This gear closes one finger of a prosthetic hand and must let the finger fold further by itself when its back is knocked. Seen from the side, with the 3 mm joint pin as datum and 0 degrees toward the straight fingertip, a single-start, right-hand steel worm of module 0.7 and 4 mm pitch radius lies 12.4 mm above. The finger has a 3 mm drive pin at radius 5.3 mm, 15 degrees up, and turns down through 70 degrees. A steel link runs below the joint pin, within the gear's width; its eye, 1.9 mm in radius, stays at radius 4.8 mm, 125 degrees down. The gear has a slot of 5.6 mm between cheeks. A hooked load puts up to 3.1 N m on it, at rest. Expect grease, sweat and some grit, and 800 pieces a year.

The centre distance leaves a pitch radius of 8.4 mm, so there are 24 teeth. Phosphor bronze runs well on a steel worm. The blank is turned and then hobbed with a throat, so that the thread bears across the whole 5 mm face. 3.1 N m is 370 N on the teeth, and 370 / (5 x 0.7 x 0.34) = 310 MPa at the root, against about 350 MPa yield: enough for a load at rest, with little to spare.

A full disc would hit the link, so I mill it to a sector from 15 to 210 degrees. The hub, 2.75 mm in radius, passes the link's eye with 0.15 mm. The heel meets that eye just beyond the straight finger's position, which gives the drive its zero.

The cut at 15 degrees runs through the drive pin's hole and leaves half of it: an open cradle that pushes the pin down, yet lets it run ahead. The hub is 5.5 mm wide and bored 3.05 mm, free on its pin.

CAD program (build123d, mm):

```python
"""Worm wheel. Free on the joint pin. The open cradle in its toe pushes the drive pin shut, so a knock on the finger's back folds the finger; its heel stops on the link's eye."""

import math
from build123d import *

def polar(radius, degrees):
    return radius * math.cos(math.radians(degrees)), radius * math.sin(math.radians(degrees))


MODULE, TEETH, PRESSURE_ANGLE, BACKLASH = 0.7, 24, 20, 0.06
WHEEL_R, WORM_R, LEAD = MODULE * TEETH / 2, 4, math.pi * MODULE
CENTRES = WHEEL_R + WORM_R
WHEEL_W, WHEEL_RIM_R, THROAT_R, HUB_W, HUB_R = 5, 9.3, WORM_R - MODULE, 5.5, 2.7
BUSH_BORE = 3.05
DRIVE_ANGLE = 15
HEEL_ANGLE = 210
DRIVE_PIN = polar(5.3, DRIVE_ANGLE)
ADD, CUT, KEEP = Mode.ADD, Mode.SUBTRACT, Mode.INTERSECT
STANDING = (Align.CENTER, Align.CENTER, Align.MIN)
HERE = Location()


def boss(d, z0, z1, *places, mode=ADD):
    """A cylinder from z0 to z1 along the z of each place."""
    with Locations(*(place * Pos(0, 0, z0) for place in places or [HERE])):
        Cylinder(d / 2, z1 - z0, align=STANDING, mode=mode)


def hole(d, z0, z1, *places):
    boss(d, z0, z1, *places, mode=CUT)


def throat(radius, z):
    """The wheel's radius at which a circle round the worm's axis lies, z off the wheel's middle."""
    return CENTRES - math.sqrt(radius**2 - z**2)


def tooth_gap(z):
    """The gap that the worm's thread rolls out of the wheel at z: each flank is the involute of the thread's slope there."""
    reach, slope, root = math.hypot(WORM_R, z), math.tan(math.radians(PRESSURE_ANGLE)), throat(WORM_R + 1.25 * MODULE, z)
    half, flanks = LEAD / 4 + BACKLASH / 2 - (reach - WORM_R) * slope, []
    for side in (-1, 1):
        base = WHEEL_R / math.hypot(1, slope * WORM_R / reach + side * MODULE / 2 * z / reach**2)
        involute = lambda r: math.tan(a := math.acos(min(base / r, 1))) - a
        at_pitch, foot, tip = (MODULE / 2 * math.atan(z / WORM_R) + side * half) / WHEEL_R, max(base, root + 0.1), WHEEL_RIM_R + 0.03
        flanks.append([polar(r, math.degrees(at_pitch + side * (involute(r) - involute(WHEEL_R)))) for r in (root, foot, (foot + tip) / 2, tip)])
    with BuildSketch(Plane.XY.offset(z), mode=Mode.PRIVATE) as gap:
        with BuildLine():
            for flank in flanks:
                ThreePointArc(*flank[1:])
            Polyline(flanks[0][1], flanks[0][0], flanks[1][0], flanks[1][1])
            Polyline(flanks[0][3], (WHEEL_RIM_R + 1, 0), flanks[1][3])
        make_face()
    return gap.sketch


def wheel_sector():
    """What is left of the wheel, from the angle of its toe to its heel: the link passes under its hub."""
    with BuildSketch() as kept:
        Polygon((0, 0), polar(20, DRIVE_ANGLE), (20, 20), (-20, 20), polar(20, HEEL_ANGLE), align=None)
        Circle(HUB_R + 0.05)
        fillet(kept.vertices().sort_by_distance((0, 0, 0))[:2], 1.05)
    return kept.sketch


def toothed_disc():
    """Throated, so that the worm bears on a line across the whole face."""
    step = 360 / TEETH
    gap = loft([tooth_gap(k * HUB_W / 4) for k in range(-2, 3)])
    with BuildPart() as disc:
        boss(2 * WHEEL_RIM_R, -WHEEL_W / 2, WHEEL_W / 2)
        Torus(CENTRES, THROAT_R, mode=CUT)
        with PolarLocations(0, TEETH, step / 2):
            add(gap, mode=CUT)
    return disc.part


disc = toothed_disc()
with BuildPart() as piece:
    add(disc)
    boss(2 * HUB_R, -HUB_W / 2, HUB_W / 2)
    extrude(wheel_sector(), HUB_W, both=True, mode=KEEP)
    hole(BUSH_BORE, -HUB_W, HUB_W, HERE, Pos(*DRIVE_PIN))

result = piece.part
```
